A locking gas spring holds a lounger's backrest by pushing on the backrest's bottom bar. This part joins the spring's fork to the bar.

- The bar is a 6061 tube, 20 mm high and 35 mm deep, with 6 mm walls and 2.5 mm corner radii. Datum: its front upper edge.
- The fork's 8 mm pin runs along the bar's length, 14 mm above its upper face and 3 mm behind its front face.
- The fork is 16 mm wide with an 8.3 mm slot, whose bottom is 16 mm from the pin. A 1 mm plastic washer goes on each side inside the slot.
- The fork points forward and swings from 38 degrees above the upper face's plane to 27 degrees below it.
- Load: up to 2,000 N, pushing from the fork toward the bar.
- Outdoors; 2,000 a year.

With two 1 mm washers in an 8.3 mm slot, 6.3 mm remains. A 5 mm plate fills most of it and leaves 1.3 mm for the powder coat and for play. The pin then bears on it with 2,000 / (8 x 5) = 50 MPa, which suits 6061-T6, and that alloy welds to the bar.

The plate wraps the bar's front upper edge, 25 mm along the top and 17.5 mm down the front. A seat on two faces resists the fork's push as it changes direction; a seat on top alone would leave the weld to take all the tipping.

Round the pin the plate has an 11 mm radius, which stays 5 mm clear of the slot's bottom. Straight edges run from there, tangent, to the ends of the seat. The outline is cut flat from plate, and the 8.3 mm pin hole is drilled.

CAD program (CadQuery, mm):

```python
"""Strut bracket."""

import math
import cadquery as cq


class Tube:
    def __init__(self, w, h, wall):
        self.w, self.h, self.wall = w, h, wall


RAIL = Tube(45, 20, 2)
STRUT_TUBE = Tube(20, 35, 6)  # the bottom bar takes the strut's whole force beside a weld
INNER_R = 0.5
PIN_HOLE = 8.3
LUG_T = 5
LUG_R = 11
BRACKET_EYE = (-3, 14)  # from the bottom bar's front upper corner
RAIL_EDGE = RAIL.wall + INNER_R


def lug(eye, first, *rest):
    """A plate whose edges run from its seat, first to last, tangent to a round end about the eye."""
    ends = []
    for point, way in ((first, 1), (rest[-1], -1)):
        dx, dy = point[0] - eye[0], point[1] - eye[1]
        angle = math.atan2(dy, dx) + way * math.acos(LUG_R / math.hypot(dx, dy))
        ends.append((eye[0] + LUG_R * math.cos(angle), eye[1] + LUG_R * math.sin(angle)))
    plate = (
        cq.Workplane("XY")
        .moveTo(*first)
        .lineTo(*ends[0])
        .tangentArcPoint(ends[1], relative=False)
    )
    for point in reversed(rest):
        plate = plate.lineTo(*point)
    return plate.close().moveTo(*eye).circle(PIN_HOLE / 2).extrude(LUG_T)


result = lug(BRACKET_EYE, (0, RAIL_EDGE - STRUT_TUBE.w), (0, 0), (-25, 0))
```
